This part cools one stud thyristor in a furnace's power switch and carries the switch's full 100 A, shedding 60 W into 40 °C air blown lengthwise at 2 m/s, with the seat below 80 °C; 600 are needed a year. Measured from mid-length and mid-width on the underside, it takes a 1/2-20 stud at the centre (27 mm hexagon above, nut tightened from below to 14 N m, with no spanner on the hexagon), 1/4-20 bolts for current lugs at ±57.15 mm along the centreline, 6-32 screws from below at ±57.15 by ±57.15 mm, and 6-32 screws from above at ±42.86 mm along, 21.7 mm rearward and 122.7 mm up. An identical part at another potential stands in line at 152.4 mm centres, needs at least 6.4 mm of air between, and must be interchangeable with this one.

Heat and current both enter at the stud, so I want one piece of conductive metal with a lot of surface along the air. That is an extrusion in 6063-T6, sawn to 139.7 mm, which leaves 12.7 mm to its neighbour.

The section is an H. A 9.5 mm web carries the stud, with room for the nut below, and two walls feed sixteen fins. The surface is about 0.28 m²; at 14 W/m²K, 60 W raises it 15 K on average, to 55 °C, and I estimate 63 °C at the seat.

The web gives the 1/4-20 bolts 1.5 diameters of thread. A seat 2 mm deep and 27.4 mm across its flanks keeps the hexagon from turning. The outer fins end in flat feet for the lower screws, and 2 mm ledges at the top of the walls take the upper ones.

It is black anodised first and the web is milled afterwards, so the current joints are bare. All holes are symmetric end to end, so either position takes the same part.

The model, in CadQuery:

```python
"""Heat sink."""

from math import cos, radians, sqrt, tan
import cadquery as cq

INCH = 25.4
SCREW_D = 3.5
BOLT_D = 6.35
SINK_L, SINK_W, SINK_H = 139.7, 127, 127
SINK_GAP = 12.7
WEB_TOP, WEB_T = 50.8, 9.5
CHANNEL_Y, TUNNEL_Y = 16.7, 20.1  # inner faces of the walls above and below the web
WALL_OUTSIDE = [(22.8, 29.5), (25.1, 38.5), (19.3, 95)]  # the wall is thickest at the web
LEDGE_TIP, LEDGE_TOP, LEDGE_BOTTOM = 29.3, 122.7, 5
LEDGE_T = 2
FIN_T, FIN_PITCH, FIRST_FIN = 2.3, 17.7, 21.7
FIN_ANGLES = [-25, -15.5, -4.5, 7, 18, 26.5]
LIP_W, LIP_END, LIP_H = 2.3, 1.4, 4.8
FOOT_KNEE, TOP_KNEE = 50.8, 49.8  # where the 45 degree fins turn into flanges
PORTS = [((25, 32.6), -35), ((25.5, 64), 1), ((26, 95.8), 36)]  # screw slots: centre, way of the mouth
PORT_W, PORT_MOUTH = 4.4, 2.6
PORT_BOSS = [(-10, -3.5), (3.9, -5), (3.9, 5), (-10, 3.5)]
CORNER_R, BEND_R, CROTCH_R = 0.7, 2, 2.8
END_TO_HOLE, END_TO_SPARE = 12.7, 35
FLANGE_HOLE_Y, LEDGE_HOLE_Y = 57.15, 21.7
STUD_HOLE, SPARE_HOLE = 13, 9.5
SPOT_D, SPOT_DEPTH = 32, 0.3
SEAT_AF, SEAT_R, SEAT_DEPTH = 27.4, 8.5, 2  # its flanks hold the TO-94 hexagon; floor flat to 0.025, Ra 1.6
POLES = 6
POLE_PITCH = 3 / 8 * INCH
SINK_X = (SINK_L + SINK_GAP) / 2
STRIP_HOLE_X = (POLES + 1) * POLE_PITCH / 2
HOLE_X, SPARE_X, LEDGE_HOLE_X = SINK_L / 2 - END_TO_HOLE, SINK_L / 2 - END_TO_SPARE, SINK_X - STRIP_HOLE_X
FLANGE_HOLES = [(-HOLE_X, -FLANGE_HOLE_Y), (HOLE_X, -FLANGE_HOLE_Y), (HOLE_X, FLANGE_HOLE_Y), (-HOLE_X, FLANGE_HOLE_Y)]
LEDGE_HOLES = [(-LEDGE_HOLE_X, LEDGE_HOLE_Y), (LEDGE_HOLE_X, LEDGE_HOLE_Y)]
BOLT_HOLES = [(-HOLE_X, 0), (HOLE_X, 0)]
SPARE_HOLES = [(-SPARE_X, 0), (SPARE_X, 0)]


def end_plane(centre=(0, 0), angle=0):
    """A workplane on the sink's end, looking along its length."""
    end = cq.Workplane("YZ", origin=(-SINK_L / 2, 0, 0))
    return end.transformed(offset=(*centre, 0), rotate=(0, 0, angle))


def edge_near(y, z):
    """Selects the lengthwise edge nearest to a point of the section."""
    return cq.selectors.NearestToPointSelector((0, y, z))


def sink_section():
    """The extruded H section, with eight fins fanning out from each wall."""
    tip = SINK_W / 2
    half = end_plane().polyline([
        (0, LEDGE_BOTTOM), (LEDGE_TIP, LEDGE_BOTTOM), (LEDGE_TIP, LEDGE_BOTTOM + LEDGE_T),
        (TUNNEL_Y + LEDGE_T, LEDGE_BOTTOM + LEDGE_T), *WALL_OUTSIDE, (CHANNEL_Y + LEDGE_T, LEDGE_TOP - LEDGE_T),
        (LEDGE_TIP, LEDGE_TOP - LEDGE_T), (LEDGE_TIP, LEDGE_TOP), (0, LEDGE_TOP),
    ]).close().extrude(SINK_L)
    for i, angle in enumerate(FIN_ANGLES):  # fins with hanging lips
        top, slope, depth = FIRST_FIN + i * FIN_PITCH, tan(radians(angle)), FIN_T / cos(radians(angle))
        root = top - (tip - CHANNEL_Y) * slope
        half = half.union(end_plane().polyline([
            (CHANNEL_Y, root), (CHANNEL_Y, root - depth), (tip - LIP_W, top - LIP_W * slope - depth),
            (tip - LIP_END, top - LIP_H), (tip, top - LIP_H), (tip, top),
        ]).close().extrude(SINK_L))
    for knee, face, way in ((FOOT_KNEE, 0, 1), (TOP_KNEE, SINK_H, -1)):  # foot and top flange
        run = knee - CHANNEL_Y
        leg = [(CHANNEL_Y, run), (knee, 0), (tip, 0), (tip, FIN_T),
               (knee + FIN_T * (sqrt(2) - 1), FIN_T), (CHANNEL_Y, run + FIN_T * sqrt(2))]
        half = half.union(end_plane().polyline([(y, face + way * z) for y, z in leg]).close().extrude(SINK_L))
    for centre, angle in PORTS:
        half = half.union(end_plane(centre, angle).polyline(PORT_BOSS).close().extrude(SINK_L))
    half = half.cut(end_plane().rect(TUNNEL_Y, WEB_TOP - WEB_T, centered=False).extrude(SINK_L))
    half = half.cut(end_plane((0, WEB_TOP)).rect(CHANNEL_Y, SINK_H, centered=False).extrude(SINK_L))

    crotch = edge_near(TUNNEL_Y, SINK_H - TOP_KNEE + TUNNEL_Y)
    bends = [edge_near(*bend) for bend in
             ((CHANNEL_Y, LEDGE_TOP), (TUNNEL_Y, LEDGE_BOTTOM), (FOOT_KNEE, 0), (TOP_KNEE, SINK_H))]
    wide = [half.edges(selector).val() for selector in (crotch, *bends)]
    corners = half.edges("|X").filter(
        lambda e: e.Center().y > TUNNEL_Y + 1 or abs(e.Center().z - WEB_TOP) > WEB_T + 1
    ).filter(lambda e: not any(e.isSame(w) for w in wide))
    half = corners.fillet(CORNER_R)
    half = half.edges(crotch).fillet(CROTCH_R)
    half = half.newObject([half.edges(bend).val() for bend in bends]).fillet(BEND_R)

    for centre, angle in PORTS:
        port = end_plane(centre, angle).rect(PORT_W, PORT_W).extrude(SINK_L).edges("|X").fillet(CORNER_R)
        mouth = end_plane(centre, angle).center(PORT_W / 2, 0).rect(PORT_W, PORT_MOUTH).extrude(SINK_L)
        half = half.cut(port).cut(mouth)
    return half.mirror("XZ", union=True)


def level(z):
    """A horizontal workplane at height z."""
    return cq.Workplane("XY", origin=(0, 0, z))


sink = sink_section()
sink = sink.cut(level(WEB_TOP).rect(SEAT_AF, SPOT_D).extrude(-SEAT_DEPTH).edges("|Z").fillet(SEAT_R))
sink = sink.copyWorkplane(level(WEB_TOP)).pushPoints([(0, 0)]).cboreHole(STUD_HOLE, SPOT_D, SPOT_DEPTH, WEB_T)
sink = sink.copyWorkplane(level(WEB_TOP)).pushPoints(SPARE_HOLES).hole(SPARE_HOLE, WEB_T)
# cathode lug at the inner end, line or load cable at the outer
sink = sink.copyWorkplane(level(WEB_TOP)).pushPoints(BOLT_HOLES).hole(BOLT_D, WEB_T)
for z in (FIN_T, SINK_H):
    sink = sink.copyWorkplane(level(z)).pushPoints(FLANGE_HOLES).hole(SCREW_D, FIN_T)
sink = sink.copyWorkplane(level(LEDGE_TOP)).pushPoints(LEDGE_HOLES).hole(SCREW_D, LEDGE_T)

result = sink
```
